- This part hangs a swinging wheel arm under the chassis of a 65 kg indoor robot.
- Datum: the chassis's flat underside, a 4 mm steel plate, above the middle of the arm's eye.
- The arm turns on a 12 mm pin, turned to 11.95 mm, that lies crosswise, 58 mm below the datum.
- The arm's eye has a radius of 16 mm and is 31 mm wide over its bushes. The arm leaves toward the rear and swings 7 degrees each way.
- Both ends of the pin need support.
- Worst load, with the whole robot on one wheel: 640 N at the tyre, 140 mm behind the pin, is held down by a stop at 90 mm. That leaves 640 × 140 / 90 − 640, about 355 N, pulling the pin down. Driving adds 140 N fore and aft.
- Room: 88 mm below the datum, for steps; a castor sweeps to within 27 mm of the middle on the inner side.
- Damp carpet and cleaning water. 3,000 a year.

The pin needs two walls in line and a flat top against the chassis. A 30 mm slice of 80 × 40 × 4 mm steel hollow section has all of these after one saw cut, with no bending or welding. Its open ends let the arm pass through, and its bottom wall ties the two sides together.

Inside it is 32 mm wide, which leaves the 31 mm eye 1 mm of play in all. That is the nominal size: EN 10219 allows 0.5 mm on the width and 10% on the wall, so the inside may be as narrow as 39.5 − 8.8 = 30.7 mm, and the eye would jam. Before a bar is sawn, a 31.2 mm block must therefore go into both its ends at the eye's height, past any inner weld seam. The inner floor lies 18 mm below the pin, so the eye's 16 mm radius clears it by 2 mm. The bracket ends 80 mm below the chassis, inside the limit.

Both pin holes are drilled and reamed in one pass, so that they line up. The bearing pressure is small: 355 N down and 140 N along make 382 N, and 382 / (2 × 12 × 4) = 4 MPa. Four M4 threads in the top wall take screws from above, and the 4 mm wall gives them enough thread. The bracket is zinc plated all over, the reamed holes too, since bare steel would rust there: 8 µm of zinc takes 0.016 mm off their 12 mm, and the 11.95 mm pin still goes in.

The part in CadQuery (millimetres):

```python
"""Pivot bracket. Hangs under the chassis, z = 0, and the arm's eye lies inside it."""

import cadquery as cq

CHASSIS_Z = 100
PIVOT_Z = 42
PIVOT_D = 12
FORK_W, FORK_H, FORK_T, FORK_L = 40, 80, 4, 30  # the pivot bracket, a slice of EN 10219 hollow section
FORK_HOLES = [(7, -8), (-7, -8), (7, 8), (-7, 8)]

bore = (
    cq.Workplane("XY", origin=(0, 0, -FORK_H / 2))
    .box(FORK_W - 2 * FORK_T, FORK_L, FORK_H - 2 * FORK_T)
    .edges("|Y")
    .fillet(FORK_T)
)
pivot = (
    cq.Workplane("YZ", origin=(0, 0, PIVOT_Z - CHASSIS_Z))
    .circle(PIVOT_D / 2)
    .extrude(FORK_W, both=True)
)
chassis_holes = (
    cq.Workplane("XY")
    .pushPoints(FORK_HOLES)
    .circle(4 / 2)
    .extrude(5, both=True)
)

result = (
    cq.Workplane("XY", origin=(0, 0, -FORK_H / 2))
    .box(FORK_W, FORK_L, FORK_H)
    .edges("|Y")
    .fillet(2 * FORK_T)
    .cut(bore)
    .cut(chassis_holes)
    .cut(pivot)
)
```
